Inside a cleaning robot, a removable 3 mm steel deck covers two water tanks and rests on each side, by three tabs 24 mm long, one at each screw, on a support fixed to the side frame; there is one per side, 2,000 a year. Measured from the robot's centre plane, three M5 screws come down through the deck at 239.5 mm, the second 150 mm and the third 280 mm behind the first; the frame's inner face is at 250.3 mm at the deck's underside and leans inward by 0.11 mm per mm of height, and a tank whose side reaches 228 mm must be lowered past. A person leaning on the lid may put 500 N on one side, and nobody can reach under the deck with a spanner.

Nobody can hold a nut underneath, so the support carries the threads itself. It is a flat bar of 5 mm steel, tapped M5 right through, which gives one diameter of thread.

It is 17.3 mm wide. Its free edge lies 233 mm from the centre plane, so the tank passes with 5 mm to spare, and its other edge is welded to the frame. If all 500 N press on the free edge, 17.3 mm from the weld, the moment is 8.7 N m. Over 30 mm of length that is about 69 N/mm².

The length is 310 mm, 15 mm beyond each end screw. With square edges and plain through holes, the same piece turned upside down fits the other side, so one drawing covers both. It is laser-cut, tapped, welded in and powder coated, with the threads plugged to keep the powder out.

The model, in CadQuery:

```python
"""Deck ledge, on the robot's left.

x runs from the robot's centre plane, y rearward from its nose, z up from the floor.
The first screw is at y = 260, and the deck's underside at z = 858.
"""

import math
import cadquery as cq

HALF_WIDTH, WIDEST_Z, TUMBLE = 335, 280, 0.11  # the sides lean in by TUMBLE above the crease
STANDOFF = 18  # from the skin to the side frames
SHEET = 3
PLATE = 5
SHELF_Z = 395
TANK = (456, 198, 455)
PAD_GAP = 8
TANK_TOP = SHELF_Z + TANK[2]
TANK_DECK_Z = TANK_TOP + PAD_GAP
LEDGE_Y, LEDGE_EDGE, DECK_SCREW_X, DECK_SCREW_Y = (245, 555), 233, 239.5, (260, 410, 540)


def frame_x(z, inset):
    skin_x = HALF_WIDTH - TUMBLE * (z - WIDEST_Z)
    return skin_x - (STANDOFF + inset) * math.hypot(1, TUMBLE)


ledge = (
    cq.Workplane("XY", origin=(LEDGE_EDGE, LEDGE_Y[0], TANK_DECK_Z - PLATE))
    .box(frame_x(TANK_DECK_Z, SHEET) - LEDGE_EDGE, LEDGE_Y[1] - LEDGE_Y[0], PLATE, centered=False)
    .faces(">Z")
    .workplane(origin=(0, 0, TANK_DECK_Z))
    .pushPoints([(DECK_SCREW_X, y) for y in DECK_SCREW_Y])
    .hole(5)
)

result = ledge
```
